We need the domed top of a guide robot's head. Guests will lean on it with up to 200 N.

Datum: the middle of the screen, whose plane leans back 39 degrees. In front, the cap meets the chest panel along a gentle curve, 100 mm above the datum at the middle, 98 mm at 45 mm to each side, 92 at 85, 88 at 112, 90 at 128 and on toward 103 at 145, measured in the screen's plane. At the sides it meets the covers 139.5 mm from the middle. Its back edge lies 200 mm behind the datum, measured square to the screen, with corners of radius 50. All seams are 1 mm wide. Bonded strips behind them carry your front edge, and your sides as far as 159 mm behind the datum, measured level. From there round the back runs only a soft seal, which carries nothing.

A prop is bonded under the back of the cap, in the middle of its width and 237 mm behind the datum, measured level. It begins to carry after 1.5 mm of give. The top may lie at most 110 mm above the datum, measured upright. It is wiped daily. 300 a year, and it must suit a small tooling budget.

The outline is given by the seams, so what remains is the dome, the wall and the way to make it. I form the cap from ABS sheet over a simple raised tool. It is a shallow dome without undercuts, so it lifts straight off, and a mould would not pay at 300 a year.

The crown rises to 92 mm above the datum, within the 110 mm allowed. A curved top also sheds water when it is wiped.

The wall is 3 mm. Before the prop carries, the cap gives 1.5 mm. The back overhangs the bonded strips, which end 237 - 159 = 78 mm ahead of the prop. Taken as a flat strip held there, that strains the surface by 3 x 3 x 1.5 / (2 x 78²) = 0.11 percent, which ABS takes without whitening.

That covers a hand over the prop. The back edge lies about 60 mm farther back, with only the soft seal under it. Taken as a flat strip of a hand's breadth, 100 mm, 200 N there would stress it by 6 x 200 x 60 / (100 x 3²) = 80 MPa, about twice what ABS bears. The curve of the dome stiffens it, but this sum does not show by how much. So the 200 N is not yet proven at the back edge and its corners: press there on the first cap, bonded to its strips and prop. If it whitens or stays bent, the prop must reach farther back and to the sides.

After forming, the sheet is trimmed to its width. The back and the front edge are then routed on two angled plates, because both seams are drawn from the leaning screen: the back edge is cut along the screen's plane, 39 degrees from upright, and the front edge square to the screen, 51 degrees from upright the other way. Each edge lies 0.5 mm inside its seam line.

The part in build123d (millimetres):

```python
"""Cap. The origin lies on the floor midway between the robot's wheels, with z up and the front toward -y; the datum, the middle of the screen, is at (0, -137, 688).

ROWS give height, half width, front and back of the robot's whole body, whose surface the cap continues.
"""

import functools
import math
from build123d import *

CUT, KEEP = Mode.SUBTRACT, Mode.INTERSECT
TOP = 780
WALL = 3
SHUT = 0.5
SEAM_Y = 30  # the widest line of the body, where its front and rear covers meet
FULL_FRONT, FULL_BACK, DRAFT = 2.4, 2.1, 0.06  # how full the sections are; lean of the flanks from the seam
ROWS = [(100, 221, -209, 209), (171, 217, -209, 197), (230, 208, -208, 183), (300, 194, -207, 167), (370, 183, -204, 158), (440, 182, -197, 158),
        (510, 190, -187, 167), (580, 195, -174, 181), (640, 186, -156, 190), (685, 169, -135, 188), (720, 145, -109, 176), (745, 117, -82, 155)]
SCREEN_LEAN = 39
SCREEN = Plane((0, -137, 688), (1, 0, 0), (0, -math.cos(math.radians(SCREEN_LEAN)), math.sin(math.radians(SCREEN_LEAN))))
NAPE = Plane(SCREEN.origin, (-1, 0, 0), SCREEN.y_dir)
CAP_HALF = 139.5
BROW = [(0, 100), (45, 98), (85, 92), (112, 88), (128, 90), (145, 103)]  # in the plane of the screen
NAPE_DEPTH, NAPE_R = 200, 50  # back edge of the cap


@functools.cache
def profile(column):
    """Side (1), front (2) or back (3) line of the body: distance from the middle, or for front and back from the seam, height."""
    points = [(abs(row[column] - SEAM_Y * (column > 1)), row[0]) for row in ROWS] + [(0, TOP)]
    line = Edge.make_spline(points, tangents=[(0, 1, 0), (-1, 0, 0)])
    return [tuple(line @ (k / 400))[:2] for k in range(401)]


@functools.cache
def section(z):
    """Half width, depth in front of the seam, depth behind it and lean of the body at a height."""
    sizes = []
    for line in map(profile, (1, 2, 3)):
        (r0, z0), (r1, z1) = next(((a, b) for a, b in zip(line, line[1:]) if b[1] >= z), line[-2:])
        sizes.append(r0 + (r1 - r0) * (z - z0) / (z1 - z0))
    return (*sizes, DRAFT * min(1, (sizes[0] / CAP_HALF) ** 3))


def flank(sizes, y):
    """Half width of a section at y."""
    half, front, back, lean = sizes
    depth, full = (back, FULL_BACK) if y > SEAM_Y else (front, FULL_FRONT)
    t = min(abs(y - SEAM_Y) / depth, 1)
    return (half - lean * depth * t * (1 - t) ** 2) * (1 - t ** full) ** (1 / full)


def rim_points(sizes, z, count=48):
    """Points round a section, anticlockwise from the middle of the back."""
    points = []
    for k in range(count):
        s, c = math.sin(2 * math.pi * k / count), math.cos(2 * math.pi * k / count)
        depth, full = (sizes[2], FULL_BACK) if c > 0 else (sizes[1], FULL_FRONT)
        y = SEAM_Y + depth * c * (abs(s) ** full + abs(c) ** full) ** (-1 / full)
        points.append(Vector(-math.copysign(flank(sizes, y), s) if k % (count // 2) else 0, y, z))
    return points


def closed(points):
    return Wire([Edge.make_spline(points, periodic=True, parameters=list(range(len(points) + 1)))])


@functools.cache
def skin(inset=0):
    """The body as one solid, moved in by inset square to its surface."""
    side, wires = profile(1), []
    for k in [*range(0, 389, 12), 396]:
        below, row, above = (rim_points(section(z), z) for _, z in (side[max(k - 2, 0)], side[k], side[k + 2]))
        points = [p - (row[(i + 1) % len(row)] - row[i - 1]).cross(above[i] - below[i]).normalized() * inset for i, p in enumerate(row)]
        wires.append(closed(points if 0 < k < 396 else [Vector(p.X, p.Y, points[0].Z) for p in points]))
    return Solid.make_loft(wires)


def brow_outline(grow):
    """All that lies under the seam between chest panel and cap."""
    with BuildSketch(SCREEN) as sketch:
        with BuildLine():
            seam = Spline([(-x, v + grow) for x, v in BROW[:0:-1]] + [(x, v + grow) for x, v in BROW])
            Polyline(seam @ 0, (-200, (seam @ 0).Y), (-200, -400), (200, -400), (200, (seam @ 1).Y), seam @ 1)
        make_face()
    return sketch.sketch


def nape_outline(grow):
    """The back of the cap, seen from above and behind."""
    with BuildSketch(NAPE) as sketch:
        RectangleRounded(2 * (CAP_HALF + grow), 2 * (NAPE_DEPTH + grow), NAPE_R + grow)
    return sketch.sketch


with BuildPart() as cap:
    extrude(nape_outline(-SHUT), 300)
    extrude(brow_outline(SHUT), 150, both=True, mode=CUT)
    add(skin(0), mode=KEEP)
    add(skin(WALL), mode=CUT)

result = cap.part
```
